Four traction batteries stand in a row on the floor of a vehicle's hull. This part keeps their feet in place and anchors the hold-down strap that lies over them.

Datum: middle of the row, on the floor (5 mm steel plate).

- Batteries: 181 wide, 329 long, 250 high, corners of radius 8, 40 kg each, centred at x = ±104 and ±291.
- A sponge strip round each battery is squeezed to 3 mm.
- The strap's M8 rods come down at x = 0 and ±396, on the row's centreline.
- Hull ribs stand at x = ±425, and gearboxes begin 205 behind the centreline.
- Shocks of 1 g in any direction, so 1.6 kN for the row.
- Battery changes are done from above. Sixty a year are needed.

The floor already carries the weight, so only a low frame is needed to stop sliding. A frame laser-cut from 10 mm S235 and welded to the floor does that without a fold or a tool.

Two windows of 374 × 335 take a pair of batteries each, with 3 of room all round for the sponge. Their corners have a radius of 11, which keeps that gap even round the cases.

Between the pairs the cases stand 27 apart, so a bar 21 wide remains, enough for the middle rod's thread. The ends are 25.5 wide for the outer rods, and the long rails 13. The thickness gives the M8 threads 1.25 diameters; the 5 mm floor alone would give half of that. Outside it measures 820 × 361, which leaves 15 to the ribs at each end.

The model, in CadQuery:

```python
"""Row well."""

import cadquery as cq

BATTERY = (181, 329, 250)
BATTERY_ROW_XS = (-291, -104, 104, 291)
ROW_BOLT_XS = (-396, 0, 396)
WELL_T = 10
BATTERY_R = 8
BATTERY_ROOM = 3


def battery_prism(grow, first=0, last=0):
    """Round a battery, or those from first to last, grown by that much."""
    x, y = BATTERY[0] + 2 * grow, BATTERY[1] + 2 * grow
    return (
        cq.Workplane("XY")
        .box(last - first + x, y, WELL_T, centered=(True, True, False))
        .edges("|Z")
        .fillet(BATTERY_R + grow)
        .translate(((first + last) / 2, 0, 0))
    )


windows = [BATTERY_ROW_XS[:2], BATTERY_ROW_XS[2:]]
half_width = ROW_BOLT_XS[-1] + 14
half_length = BATTERY[1] / 2 + 16
rods = [(x, 0) for x in ROW_BOLT_XS]

well = (
    cq.Workplane("XY")
    .box(2 * half_width, 2 * half_length, WELL_T, centered=(True, True, False))
    .edges("|Z")
    .fillet(8)
)
for first, last in windows:
    well = well.cut(battery_prism(BATTERY_ROOM, first, last))
well = (
    well.faces(">Z")
    .workplane(origin=(0, 0, WELL_T))
    .pushPoints(rods)
    .hole(8)
)

result = well
```
